Each leg of a 10 g walking replica beetle starts with a short link that swings in the body and carries the thigh.

Requirements, measured along the swing axis from the thigh's hinge axis, which crosses it squarely:

- Bush of 3.9 mm bore from 1.925 to 4.475 mm; its flange, toward the thigh, takes the body's weight.
- A collar 1.2 mm thick is glued on from 4.5 mm, and drives the link through flats 2.82 mm apart. A 0.67 mm round notch in the middle of each flat leaves room for the wire sleeve.
- Thigh: a tongue 1.2 mm thick and 1.6 mm in radius, on a 0.67 mm pin with a 0.45 mm tip. The thigh leaves a room of 2.1 mm radius.
- Two actuator bundles, 1.04 × 1.56 mm, lie side by side 1.6 mm apart. They work between 2.0 and 6.5 mm, and their block stands on this link's end at 5.7 mm.
- The bundles reach 90 °C and must cool within seconds. One pulls up to 2.2 N.
- A 0.5 mm sleeve with the lower leg's wires passes from the thigh's side to the body.
- One design fits left and right legs. 300 a year.

Two bundles and a wire sleeve must pass through a journal under 3.9 mm across, which leaves walls of about 0.3 mm. Aluminium 6061-T6 can be machined that thin and carries the bundles' heat away. The link is round about its swing axis, so it is turned, then milled, drilled and anodised.

The journal is 3.85 mm, for 0.05 mm of play in the bush. A 4.6 mm shoulder bears on the flange. Flats 2.7 mm apart at the far end drive the collar.

Each bundle has its own pocket, 1.3 × 2.1 mm and 3.8 mm deep, milled from the end, with 0.3 mm of metal between the two. The pockets just break into the thigh's slot, and the cords pass there. The slot is 1.4 mm wide, for 0.1 mm on each side of the tongue. The round nose, 1.6 mm in radius, stays 0.5 mm clear of the thigh.

A 0.55 mm wire way runs along each flat and out through the cheek. Only one is used in any leg, but having both lets the same piece serve either side.

CAD program (FreeCAD, mm):

```python
"""Coxa. The origin lies on the thigh's hinge axis, which is Z. The body is toward -X, so the brief's distances are negative here."""

import FreeCAD as App
import Part
from FreeCAD import Vector

SLOT, FORK = 1.4, 2.8
PIN_HOLE = 0.7
PIN_SEAT = 0.5


class STOUT:  # the forks of hips and wing cases; the seat is drilled so far beyond the tip
    wide, hole, seat, beyond = FORK, PIN_HOLE, PIN_SEAT, 0.6


class SHORT_MUSCLE:  # its bundles lie in two pockets of the coxa, and its cap stands on the coxa's end on two feet, open to the air
    lane = 0.8


class COXA:
    nose = 1.6
    flare = 70
    land = 0.3
    shoulder = 1.9
    shoulder_r = 2.3
    journal_d = 3.85
    collar = 4.5
    length = 5.7
    flats = 2.7
    slot = 2.0
    pocket = (2.1, 1.3, 3.8)
    chamfer = 0.15


class WIRE_WAY:  # for the wires of knee and ankle: along each flat of the coxa, and out square to its cheek
    d = 0.55
    bend = 1.6
    slant = 68
    mitre = 0.1
    mouth = 0.9


def rod(a, b, d):
    a, b = Vector(a), Vector(b)
    return Part.makeCylinder(d / 2, (b - a).Length, a, b - a)


def block(x0, x1, y0, y1, z0, z1):
    return Part.makeBox(abs(x1 - x0), abs(y1 - y0), abs(z1 - z0), Vector(min(x0, x1), min(y0, y1), min(z0, z1)))


WIRE_BENDS = {
    k: App.Placement(Vector(-WIRE_WAY.bend, 0, k * COXA.flats / 2), App.Rotation(Vector(0, 1, 0), 90 - k * WIRE_WAY.slant))
    for k in (1, -1)
}  # in the coxa, Z out through the cheek


def fork_holes(fork=STOUT):
    """The pin enters by the +Z cheek, and its tip is glued in the other."""
    return [rod((0, 0, 0), (0, 0, 2.5), fork.hole), rod((0, 0, 0), (0, 0, -fork.wide / 2 - fork.beyond), fork.seat)]


def make_pocket(y):
    length, width, depth = COXA.pocket
    x, r, h = -COXA.length, width / 2, (length - width) / 2
    a, b = Vector(x, y + r, -h), Vector(x, y + r, h)
    c, d = Vector(x, y - r, h), Vector(x, y - r, -h)
    outline = Part.Wire([
        Part.LineSegment(a, b).toShape(),
        Part.Arc(b, Vector(x, y, length / 2), c).toShape(),
        Part.LineSegment(c, d).toShape(),
        Part.Arc(d, Vector(x, y, -length / 2), a).toShape(),
    ])
    return Part.Face(outline).extrude(Vector(depth, 0, 0))


def make_coxa():
    r, cut = COXA.journal_d / 2, COXA.chamfer
    nose = Part.makeCircle(COXA.nose, Vector(0, 0, 0), Vector(0, 0, 1), 0, COXA.flare)
    outline = Part.makePolygon([
        nose.valueAt(nose.LastParameter),
        Vector(COXA.land - COXA.shoulder, COXA.shoulder_r, 0),
        Vector(-COXA.shoulder, COXA.shoulder_r, 0),
        Vector(-COXA.shoulder, r, 0),
        Vector(cut - COXA.length, r, 0),
        Vector(-COXA.length, r - cut, 0),
        Vector(-COXA.length, 0, 0),
        nose.valueAt(nose.FirstParameter),
    ])
    profile = Part.Face(Part.Wire([nose] + outline.Edges))
    coxa = profile.revolve(Vector(0, 0, 0), Vector(1, 0, 0), 360)

    for k in (1, -1):  # flats that drive the collar
        coxa = coxa.cut(block(-COXA.length, -COXA.collar, -2, 2, k * COXA.flats / 2, k * 2))
    for tool in [block(-COXA.slot, 2, -3, 3, -SLOT / 2, SLOT / 2), *fork_holes()]:
        coxa = coxa.cut(tool)
    for k in (1, -1):  # a pocket for each bundle
        coxa = coxa.cut(make_pocket(k * SHORT_MUSCLE.lane))
    for bend in WIRE_BENDS.values():  # the rear one takes the leg's wires
        along = rod(bend.Base + Vector(-COXA.length, 0, 0), bend.Base + Vector(WIRE_WAY.mitre, 0, 0), WIRE_WAY.d)
        out = rod(bend.multVec(Vector(0, 0, -WIRE_WAY.mitre)), bend.multVec(Vector(0, 0, 2 * WIRE_WAY.mouth)), WIRE_WAY.d)
        coxa = coxa.cut(along).cut(out)
    return coxa.removeSplitter()


result = make_coxa()
Part.show(result)
```
